- Carries a satellite-positioning antenna upright above a drone's arm.
- The arm is a level 40 mm tube; its axis is the datum, with the antenna directly above it. A cable comes up through a grommet in a 9 mm hole in the tube's top; the grommet's flange is 11 mm across and stands 0.8 mm above the tube.
- A second half grips the tube from below. The halves are drawn together by M3 screws 28 mm to either side of the axis.
- The antenna is 23 mm across, 44 mm tall and 20 g. It screws on a panel socket, 1/4-36 thread, with one flat 2.7 mm from its centre.
- The socket's 9 mm flange bears from inside on a 2.5 mm panel. Its tail reaches 10 mm below the panel's top, and the thin coaxial cable then needs at least 20 mm to bend.
- Steady vibration, full sun, pesticide mist.
- Volume: 3,000 a year.

Cable room sets the height. The grommet's top is at 20.8 mm and the socket's tail takes 10 mm, so a panel top at 52 mm leaves 21.2 mm for the bend.

The body is a hollow cone, 34 mm along the tube at its foot and narrowing to a 31 mm tip, on which the 23 mm antenna stands. ASA suits it because it stands sun and does not screen the antenna. Moulding gives the cone, saddle and ears in one piece with a 2.5 mm wall, which is also the panel thickness the socket wants.

The socket's hole is D-shaped, so the socket cannot turn while its nut or the antenna is tightened. This half stops 0.3 mm above the tube's axis; the screws therefore close on the tube before the halves meet. The ears are just under 4 mm thick, with R1.2 at their roots.

The model, in build123d:

```python
"""Upper antenna clamp."""

from math import radians, tan
from build123d import *

SIDES = (1, -1)
DRAFT = 1
TUBE_D = 40
ANTENNA_L = 34
ANTENNA_R = 23
ANTENNA_UP = 52
ANTENNA_SCREW_Y = 28
ANTENNA_WALL = 2.5
ANTENNA_GAP = 0.6
RTK_SEAT = 31
ANTENNA_FILLET, SMA_FLANGE_D = 1.2, 9  # at the ears' roots and inside the tip, where it leaves a flat for the jack's flange
SMA_D = 6.35
SMA_FLAT = 2.7
UP = (0, 0, 1)


def box_corners(x0, x1, y0, y1):
    return [(x0, y0), (x1, y0), (x1, y1), (x0, y1)]


def outline(points, inset=0, radius=0):
    """A polygon, moved inward and with its corners rounded."""
    corners = [Vector(p) for p in points]
    if sum(a.cross(b).Z for a, b in zip(corners, [*corners[1:], corners[0]])) < 0:
        corners.reverse()
    normals = [Vector(UP).cross(b - a).normalized() for a, b in zip(corners, [*corners[1:], corners[0]])]
    face = Face(Wire.make_polygon([p + (m + n) * (inset / (1 + m.dot(n))) for p, m, n in zip(corners, [normals[-1], *normals], normals)]))
    return face.fillet_2d(radius, face.vertices()) if radius else face


def drafted(points, z0, z1, inset=0, radius=0, draft=DRAFT, on=Plane.XY):
    """The two sections of a prism that narrows from z0 toward z1."""
    return [on.offset(z) * outline(points, inset + abs(z - z0) * tan(radians(draft)), radius) for z in (z0, z1)]


def post(x, y, z0, z1, d, draft=DRAFT):
    """A boss or core pin, d across at its tip z1 and thicker toward z0."""
    return Solid.make_cone(d / 2 + abs(z1 - z0) * tan(radians(draft)), d / 2, abs(z1 - z0), Plane((x, y, z0), z_dir=(0, 0, z1 - z0)))


def gate_flat(at, out):
    """Two planes through a point that face outward and lean by the draft, one up and one down; the first cuts the flat of the socket's hole."""
    return [Plane(at, z_dir=Vector(out) + (0, 0, side * tan(radians(DRAFT)))) for side in SIDES]


def antenna_cone(height, tip_d, wall=0):
    waist = (ANTENNA_L + tip_d) / 4
    rows = [(0, ANTENNA_L / 2, ANTENNA_R, 4), (24, waist, waist + 2, 10), (height - wall, tip_d / 2, tip_d / 2, tip_d / 2 - 1)]
    return Solid.make_loft([(Plane.XY.offset(z) * outline(box_corners(-x, x, -y, y), wall, radius - wall)).outer_wire() for z, x, y, radius in rows], ruled=True)


height = ANTENNA_UP
tip_d = RTK_SEAT

with BuildPart() as clamp:
    add(antenna_cone(height, tip_d))
    loft(drafted(box_corners(-6, 6, -ANTENNA_SCREW_Y - 5, ANTENNA_SCREW_Y + 5), 0, 4, radius=4), ruled=True)
    fillet(clamp.edges(Select.NEW).group_by(Axis.Z)[-1], ANTENNA_FILLET)
    split(bisect_by=Plane.XY.offset(ANTENNA_GAP / 2), keep=Keep.TOP)
    with BuildPart(mode=Mode.SUBTRACT) as room:
        add(antenna_cone(height, tip_d, ANTENNA_WALL))
        fillet(room.edges().group_by(Axis.Z)[-1], min(ANTENNA_FILLET, (tip_d - SMA_FLANGE_D) / 2 - ANTENNA_WALL))
    Cylinder(TUBE_D / 2, 2 * ANTENNA_L, rotation=(0, 90, 0), mode=Mode.SUBTRACT)
    keyed = post(0, 0, height - ANTENNA_WALL, height, SMA_D + 0.15).split(gate_flat((0, SMA_FLAT + 0.1, height), (0, 1, 0))[0], Keep.BOTTOM)  # its flat keeps the jack from turning
    add([keyed, *[post(0, s * ANTENNA_SCREW_Y, 0, 4, 3.4) for s in SIDES]], mode=Mode.SUBTRACT)

result = clamp.part
```
